On the front face of a robot's forearm reducer, something must hold the polyurethane pad that ends the wrist's roll. A steel blade on the wrist strikes the pad squarely with 20 kN from either side, 105 mm from the roll axis and 13° short of the pad's middle.

Take that face and axis as datum, with x toward the pad. The reducer offers two M6 screws at ±15° and two 8 mm dowels at ±30°, unhardened pins to ISO 2338, all on 83 mm radius. Its output, 65 mm in radius, turns inside them and reaches out to the wrist. The wrist turns 15 mm in front of the face, out to 88 mm radius; socket heads are 6 mm high. The blade sweeps from 90 to 120 mm radius, between 10 and 26 mm in front. The pad is 16 mm high and may be 37 mm wide at its middle. Another bracket begins at y −51 mm. 400 a year, in spatter and dust.

Two things fix the plate's thickness: an M6 head must pass under the turning wrist, and the blade must pass over the plate. At 7.94 mm the head ends 1.06 mm short of the wrist, and the blade clears the plate by 2 mm.

The pad is stretched over a lug 28 mm long, 12 mm thick and 16 mm high. The blade meets the pad 9 mm above the plate on average, so the lug's root sees 20,000 × 9 / 554 = 325 MPa. A weld there would be the weak point, so plate and lug are milled from one block of 42CrMo4 in two set-ups, then blackened.

The dowels take the blow, not the screws. The blow leans 13° outward, so each carries 9.7 kN across and 2.2 kN outward. Its line passes 35 mm from the middle between the dowels, which adds 8.4 kN outward on the dowel at the struck side: together 14.5 kN, or 288 MPa of shear in an 8 mm pin. The unhardened pins can be as soft as 125 HV, and then shear at about 240 MPa, so a full blow may cut them. The reducer's designer is therefore asked for hardened pins of the same size in their place, 8 × 20 mm to ISO 8734, which hold to about 1,000 MPa. They fit the same holes, and the tab mustn't go on without them. The inner edge is hollowed to clear the reducer's output.

The model, in CadQuery:

```python
"""Stop tab."""

import math
import cadquery as cq

CASE_RING_D = 166
CLEAR = {3: 3.4, 4: 4.5, 5: 5.5, 6: 6.6, 8: 9, 10: 11, 16: 17, 20: 22}
STOP_H = 16
LUG_L = 28
LUG_T = 12


def polar(r, angle):
    return r * math.cos(math.radians(angle)), r * math.sin(math.radians(angle))


CASE_DOWEL_D = 8  # for hardened pins, ISO 8734 8 x 20: a full blow may cut unhardened ones
CASE_DOWELS = [polar(CASE_RING_D / 2, angle) for angle in (30, -30)]  # at both ends of the A4 reducer's case: they take the stop's blow into the arm
TAB_T, TAB_SCREWS = 7.94, [polar(CASE_RING_D / 2, angle) for angle in (-75, -45, -15, 15)]
# corners (u, v, radius)
STOP_TAB = [(62, -50, 4), (84, -50, 8), (125, -23, 6), (125, 23, 6), (84, 50, 8), (62, 50, 4), (62, 32, 6), (72, 0, 50), (62, -32, 6)]
LUG_AT = (107.5, 0, TAB_T)

tab = cq.Workplane("XY").polyline([(u, v) for u, v, _ in STOP_TAB]).close().extrude(TAB_T)
for u, v, radius in STOP_TAB:
    tab = tab.edges(cq.selectors.NearestToPointSelector((u, v, TAB_T / 2))).fillet(radius)

# screws and dowels
for d, places in ((CLEAR[6], TAB_SCREWS[2:]), (CASE_DOWEL_D, CASE_DOWELS)):
    tab = tab.cut(cq.Workplane("XY", origin=(0, 0, -1)).pushPoints(places).circle(d / 2).extrude(TAB_T + 2))

lug = cq.Workplane("XY", origin=LUG_AT).slot2D(LUG_L, LUG_T).extrude(STOP_H)

result = tab.union(lug)
```
